A servo motor is bolted to its machine by this piece, which also holds the front bearing. Datum: axis and mounting face; stations in mm run backward.
- Machine: register for a 110 h7 pilot, 3 high; four M8 on a 145 circle at 45°; face 130 square.
- Bearing: 62 across, 16 wide, front at 7.5, stopped against moving back.
- Seal cover: 89.35 across, its back at 7.5, clamping the bearing; three M5 with sealing washers on a 70 circle at 90°, 210° and 330°; an O-ring in its back, 83 x 2, bears on the flange at 7.7.
- Housing: starts at 16, bore 120, sealed by an O-ring; aligned within 0.05.
- Four M5 tie bolts from behind on a 134 circle at 30°, 120°, 210° and 300°, tips at 3.1.
- Winding heads lie between diameters 80 and 112 and begin at 20.5, but inside diameter 84 only at 22.5; the rotor begins at 27.
- Loads: 1,660 N radial on the bearing, 490 N thrust, 21.6 N m.
- Up to 90 °C; 20,000 a year.

At this volume a die casting in A380 pays, with metal left only where load passes. The back is hollow. A bearing boss about 69 mm across stands in it, tied to the rim by nine ribs that taper from 4 to about 3 mm. Pockets and core pins thin the heavy corners, bosses and lugs, which would otherwise be porous.

Pilot, mounting face and bearing seat are cut in one chucking, so they run true to each other. The seat is 0.03 mm under the bearing. At 90 °C the aluminium outgrows the bearing by more than that, so the seal cover must clamp the ring: the seat's front edge lies at 7.7 mm and the bearing stands 0.2 mm proud. A lip 2.5 mm thick takes inward thrust.

The cover's O-ring seals on the recess's floor and the cover's threads are blind, which keeps oil out of the motor. The rear spigot has 0.03 mm of play in the housing and an O-ring groove.

The model, in CadQuery:

```python
"""Front flange."""

import cadquery as cq
from math import cos, hypot, radians, sin, tan

STOCK = 0.5  # left on cast faces that are machined
GATE_STOCK = 0.8  # left on the face that carries the gate
DRAFT, CORE_DRAFT = 2, 3  # degrees, outside and inside
CAST_R, LEAST_CAST_R = 1.5, 0.6
LEAD, EDGE = 0.5, 0.3  # lead-in chamfer, broken edge
SLIP = 0.08  # how far inside_corners probes from an edge
REGISTER_PLAY = 0.03  # of the rear spigot in the housing, which lines up the bearing
PITCH = {2.5: 0.45, 3: 0.5, 4: 0.7, 5: 0.8, 8: 1.25}
GLAND_DEPTH = 1.15
GLAND_W = 2
SIZE, CORNER_D, CORNER_R = 130, 165, 3
FLANGE_T, RIM_DRAFT = 12, 3
PILOT_D, PILOT_H = 110, 3
MOUNT_PCD, MOUNT_D = 145, 9
TIE_PCD, TIE_ANGLE, TIE_M = 134, 30, 5
LAND_INSET = 0.3  # the land's crowned sides lie so far inside the rim
SPIGOT_L = 4.5
FRONT_SPIGOT_D = 120
GLAND_FROM = 1.25  # from a spigot's shoulder to its groove
WEB_T, RIBS, RIB_T, RIB_TOP = 4, 9, 3, 17
FLANGE_ROOM_D, FLANGE_ROOM_AT = 115, 2.5  # the hollow back
POCKETS_FROM_D, POCKET_FLOOR, BOLT_BOSS_D, TIE_BOSS_D, TIE_WEB = 121.5, 4, 13.5, 10, 6  # the corners are cored from behind, round their bosses
SIDE_POCKET_WALL, SIDE_POCKET_FROM, CORNER_POCKET_WALL = 3.2, 15, 5
FREE_CORE, TIE_CORES, LUG_CORE = (5.5, 13), ((3.7, 11), (3.7, 4.5)), (3.6, 9)  # cored in bosses and lugs: diameter, depth
BOSS_D, LUG_D, LUG_AT, LIP_D, LIP_T = 69, 10, 22, 55, 2.5  # bearing boss, its tapped lugs, and the lip behind the bearing
SEAT_PRESS = 0.03  # the bearing's seat is N7, since the aluminium outgrows the bearing by 0.04 when hot
CLAMP_GAP = 0.2  # the bearing stands so far proud of its seat: the cover clamps even the narrowest ring (0.12 under)
COVER_D = 89.5
COVER_PCD, COVER_ANGLE, COVER_M = 70, 90, 5
COVER_THREAD = (11.2, 12.5)
HOUSING_AT = 16
HOLLOW, HOLLOW_R, EAR_R, CROWN = 42.5, 12, 2.5, 1.5
FRONT_BEARING, FRONT_BEARING_AT = (30, 62, 16), 7.5  # 6206, locating
HALF = SIZE / 2
RECESS_AT = FRONT_BEARING_AT + CLAMP_GAP
COLLAR_AT = FRONT_BEARING_AT + FRONT_BEARING[2]
BOSS_TOP = COLLAR_AT + LIP_T
SPIGOT_TOP = HOUSING_AT + SPIGOT_L
FAR = CORNER_D + 10  # a diameter clear of every piece


def slope(angle):
    return tan(radians(angle))


def polar(radius, angle):
    return radius * cos(radians(angle)), radius * sin(radians(angle))


def bolt_circle(pcd, count, start):
    return [polar(pcd / 2, start + 360 / count * k) for k in range(count)]


def section(corners):
    """Half the section of a round piece, through (diameter, z) or (diameter, z, radius)."""
    points = [(corner[0] / 2, corner[1]) for corner in corners]
    sketch = cq.Sketch().polygon([*points, points[0]])
    for diameter, z, radius in (corner for corner in corners if len(corner) == 3):
        nearest = cq.selectors.NearestToPointSelector((diameter / 2, z, 0))
        sketch = sketch.reset().vertices(nearest).fillet(radius)
    return cq.Workplane("XZ").placeSketch(sketch.reset())


def cut_away(path, z):
    """The section of what a lathe tool takes off along path, out to the plane z."""
    return section([*path, (path[-1][0], z), (path[0][0], z)])


def discs(diameter, places, z):
    return cq.Workplane("XY", origin=(0, 0, z)).pushPoints(places).circle(diameter / 2)


def spokes(inner, outer, thick, count, start, z):
    return (
        cq.Workplane("XY", origin=(0, 0, z))
        .polarArray((inner + outer) / 4, start, 360, count)
        .rect((outer - inner) / 2, thick)
    )


def copies(piece, places, z):
    """The piece, set at each of the places at height z."""
    shape = piece.val()
    return cq.Workplane("XY", origin=(0, 0, z)).pushPoints(places).eachpoint(lambda loc: shape.moved(loc), True)


def gland(spigot, z):
    """An O-ring groove in a spigot, from z toward +z."""
    floor = spigot - 2 * GLAND_DEPTH
    return section([(floor, z), (spigot + 1, z), (spigot + 1, z + GLAND_W), (floor, z + GLAND_W)])


def blind_thread(size, depth, drilled):
    """A blind hole from z = 0 toward +z: countersink, finished size, drilled run-out and point."""
    core, sink = size - PITCH[size], size + 2 * EDGE
    return section([
        (0, 0),
        (sink, 0),
        (size, (sink - size) / 2),
        (size, depth),
        (core, depth),
        (core, drilled),
        (0, drilled + core / 2 * slope(20)),
    ]).revolve(360, (0, 0, 0), (0, 1, 0))


def core_pin(size, depth, way):
    """A die's drafted pin, from z = 0 toward +z (way 1) or -z (way -1)."""
    return section([
        (0, 0),
        (size, 0),
        (size - 2 * depth * slope(CORE_DRAFT), way * depth, 1),
        (0, way * depth),
    ]).revolve(360, (0, 0, 0), (0, 1, 0))


def inside_corners(part, where):
    """A casting's sharp concave edges; where picks among them by the radius and height of their middles."""
    solid = part.solids().val()
    corners = []
    for edge in solid.Edges():
        middle = edge.positionAt(0.5)
        if not where(hypot(middle.x, middle.y), middle.z):
            continue
        faces = edge.ancestors(solid, "Face").Faces()
        if len(faces) == 2:
            first, second = (face.normalAt(middle).normalized() for face in faces)
            if first.getAngle(second) > radians(25) and solid.isInside(middle + (first - second).normalized() * SLIP):
                corners.append(edge)
    return corners


def body_outline(inset, z, narrower):
    """The housing's outline without its grooves: flat top and bottom, crowned sides, four corner hollows."""
    half, hollow = HALF - inset, HOLLOW - inset
    side = half - narrower - CROWN
    outline = cq.Workplane("XY", origin=(0, 0, z)).moveTo(side, -hollow)
    for way in (1, -1):
        outline = (
            outline.threePointArc((way * (half - narrower), 0), (way * side, way * hollow))
            .lineTo(way * hollow, way * hollow)
            .lineTo(way * hollow, way * half)
            .lineTo(-way * hollow, way * half)
            .lineTo(-way * hollow, way * hollow)
            .lineTo(-way * side, way * hollow)
        )
    face = cq.Face.makeFromWires(outline.close().val())
    face = face.fillet2D(HOLLOW_R + inset, [v for v in face.Vertices() if abs(abs(v.X) - abs(v.Y)) < 1])
    face = face.fillet2D(EAR_R, [v for v in face.Vertices() if hypot(v.X, v.Y) > hypot(half - CROWN, hollow) - 1])
    return cq.Workplane("XY", origin=(0, 0, z)).add(face.outerWire()).toPending()


TIE_PLACES = bolt_circle(TIE_PCD, 4, TIE_ANGLE)
FREE_PLACES = bolt_circle(TIE_PCD, 4, 90 - TIE_ANGLE)
MOUNT_PLACES = bolt_circle(MOUNT_PCD, 4, 45)
COVER_PLACES = bolt_circle(COVER_PCD, 3, COVER_ANGLE)
FLANGE_FACE = [(FAR, 0), (PILOT_D, 0), (PILOT_D, -PILOT_H + EDGE), (PILOT_D - 2 * EDGE, -PILOT_H), (COVER_D - 4, -PILOT_H)]
SEAT_D = FRONT_BEARING[1] - SEAT_PRESS
FLANGE_RECESS = [(COVER_D + 2 * EDGE, -PILOT_H), (COVER_D, -PILOT_H + EDGE), (COVER_D, RECESS_AT), (SEAT_D + 2 * LEAD, RECESS_AT), (SEAT_D, RECESS_AT + LEAD), (SEAT_D, COLLAR_AT), (LIP_D - 4, COLLAR_AT)]
FLANGE_SPIGOT = [(FAR, HOUSING_AT), (FRONT_SPIGOT_D - REGISTER_PLAY, HOUSING_AT), (FRONT_SPIGOT_D - REGISTER_PLAY, SPIGOT_TOP - LEAD), (FRONT_SPIGOT_D - REGISTER_PLAY - 2 * LEAD, SPIGOT_TOP), (FLANGE_ROOM_D - 2, SPIGOT_TOP)]
FLANGE_BOSS = [(BOSS_D + 2, BOSS_TOP), (LIP_D + 2 * EDGE, BOSS_TOP), (LIP_D, BOSS_TOP - EDGE), (LIP_D, COLLAR_AT - 1.5), (LIP_D - 4, COLLAR_AT - 1.5)]
TIE_SINK = TIE_M + EDGE


def flange_pockets(z):
    """Below z: one pocket behind each mounting hole's boss, and two in each side, beside the tie bolts' bosses."""
    tie, corner = TIE_PLACES[0][1], SIZE - 2 * CORNER_POCKET_WALL
    sketch = (
        cq.Sketch()
        .rect(corner, corner)
        .rect(SIZE - 2 * SIDE_POCKET_WALL, 2 * tie)
        .rect(2 * tie, SIZE - 2 * SIDE_POCKET_WALL)
        .clean()
        .rect(SIZE, 2 * SIDE_POCKET_FROM, mode="s")
        .rect(2 * SIDE_POCKET_FROM, SIZE, mode="s")
        .circle(MOUNT_PCD / 2 + 3, mode="i")
        .circle(POCKETS_FROM_D / 2, mode="s")
        .parray(MOUNT_PCD / 2, 45, 360, 4)
        .circle(BOLT_BOSS_D / 2, mode="s")
        .reset()
    )
    for start in (TIE_ANGLE, 90 - TIE_ANGLE):
        sketch = (
            sketch.parray(TIE_PCD / 2, start, 360, 4)
            .circle(TIE_BOSS_D / 2, mode="s")
            .reset()
            .parray((TIE_PCD - TIE_BOSS_D) / 2, start, 360, 4)
            .rect(TIE_BOSS_D, TIE_WEB, mode="s")
            .reset()
        )
    depth = z - POCKET_FLOOR
    pockets = []
    for face in sketch.clean():
        mouth = face.fillet2D(CAST_R, face.Vertices()).outerWire().moved(cq.Location((0, 0, z)))
        floor = mouth.offset2D(-depth * slope(CORE_DRAFT), "intersection")[0].moved(cq.Location((0, 0, -depth)))
        pockets.append(cq.Solid.makeLoft([mouth, floor], True))
    return cq.Workplane(obj=cq.Compound.makeCompound(pockets)).faces("<Z").edges().fillet(LEAST_CAST_R)


def flange_casting():
    face, nose, land, top, crown = -GATE_STOCK, -PILOT_H - STOCK, HOUSING_AT + STOCK, SPIGOT_TOP + STOCK, BOSS_TOP + STOCK
    floor, step = RECESS_AT + WEB_T - STOCK, COVER_D + 2 * (WEB_T - STOCK)
    recess, bore, lip = COVER_D - 2 * EDGE, SEAT_D - 2 * EDGE, LIP_D - 2 * STOCK
    rim = cq.Sketch().rect(SIZE, SIZE).circle(CORNER_D / 2, mode="i").vertices().fillet(CORNER_R).reset()
    casting = (
        cq.Workplane("XY", origin=(0, 0, face))
        .placeSketch(rim)
        .extrude(FLANGE_T - face, taper=RIM_DRAFT)
        .union(body_outline((FLANGE_T - face) * slope(RIM_DRAFT), FLANGE_T, LAND_INSET).extrude(land - FLANGE_T, taper=RIM_DRAFT))
        .union(discs(PILOT_D + 2 * STOCK + EDGE, [(0, 0)], face).extrude(nose - face, taper=CORE_DRAFT))
        .union(discs(FRONT_SPIGOT_D + 2 * STOCK + EDGE, [(0, 0)], land).extrude(top - land, taper=DRAFT))
    )
    # the hollow back, stepped round the cover's recess, with the bearing's boss and nine ribs; every third carries a lug
    room = section([
        (0, top),
        (0, floor),
        (step, floor, CAST_R),
        (step + 1, FLANGE_ROOM_AT, CAST_R),
        (FLANGE_ROOM_D - 1.5, FLANGE_ROOM_AT, CAST_R),
        (FLANGE_ROOM_D, top),
    ]).revolve(360, (0, 0, 0), (0, 1, 0))
    casting = (
        casting.cut(room)
        .union(discs(BOSS_D + 1, [(0, 0)], floor).extrude(crown - floor, taper=DRAFT))
        .union(
            spokes(BOSS_D - 4, FLANGE_ROOM_D + 3, RIB_T + 1, RIBS, COVER_ANGLE, FLANGE_ROOM_AT - 1)
            .extrude(RIB_TOP - FLANGE_ROOM_AT + 1, taper=DRAFT)
        )
        .union(discs(LUG_D + 1, COVER_PLACES, floor).extrude(LUG_AT - floor, taper=CORE_DRAFT))
    )
    # cored recess and bearing bore
    core = section([
        (0, nose),
        (recess, nose),
        (recess - 1.1, RECESS_AT - STOCK, 1),
        (bore, RECESS_AT - STOCK),
        (bore - 1.3, COLLAR_AT - STOCK, 1),
        (lip, COLLAR_AT - STOCK),
        (lip - EDGE, crown),
        (0, crown),
    ]).revolve(360, (0, 0, 0), (0, 1, 0))
    casting = casting.cut(core)
    corners = inside_corners(casting, lambda radius, z: radius < FLANGE_ROOM_D / 2 + 1 or z > HOUSING_AT)
    casting = casting.newObject(corners).fillet(1)
    # cores in the heavy corners, bosses and lugs
    casting = casting.cut(flange_pockets(land + 1))
    for (size, depth), places, z, way in (
        (FREE_CORE, FREE_PLACES, land, -1),
        (TIE_CORES[0], TIE_PLACES, land, -1),
        (TIE_CORES[1], TIE_PLACES, face, 1),
        (LUG_CORE, COVER_PLACES, RECESS_AT - STOCK, 1),
    ):
        casting = casting.cut(copies(core_pin(size, depth, way), places, z))
    return casting.cut(discs(MOUNT_D - 2 * EDGE, MOUNT_PLACES, FLANGE_T).extrude(face - FLANGE_T, taper=CORE_DRAFT))


def make_front_flange():
    flange = flange_casting()
    for path in (FLANGE_FACE, FLANGE_RECESS):
        flange = flange.cut(cut_away(path, -FLANGE_T).revolve(360, (0, 0, 0), (0, 1, 0)))
    for path in (FLANGE_SPIGOT, FLANGE_BOSS):
        flange = flange.cut(cut_away(path, 2 * HOUSING_AT).revolve(360, (0, 0, 0), (0, 1, 0)))
    flange = flange.cut(gland(FRONT_SPIGOT_D, HOUSING_AT + GLAND_FROM).revolve(360, (0, 0, 0), (0, 1, 0)))
    tie_hole = section([
        (0, 0),
        (TIE_SINK, 0),
        (TIE_M, (TIE_SINK - TIE_M) / 2),
        (TIE_M, 2 * HOUSING_AT),
        (0, 2 * HOUSING_AT),
    ]).revolve(360, (0, 0, 0), (0, 1, 0))
    return (
        flange.cut(discs(MOUNT_D, MOUNT_PLACES, -FLANGE_T).extrude(3 * HOUSING_AT))
        .cut(copies(blind_thread(COVER_M, *COVER_THREAD), COVER_PLACES, RECESS_AT))
        .cut(copies(tie_hole, TIE_PLACES, 0))
    )


result = make_front_flange()
```
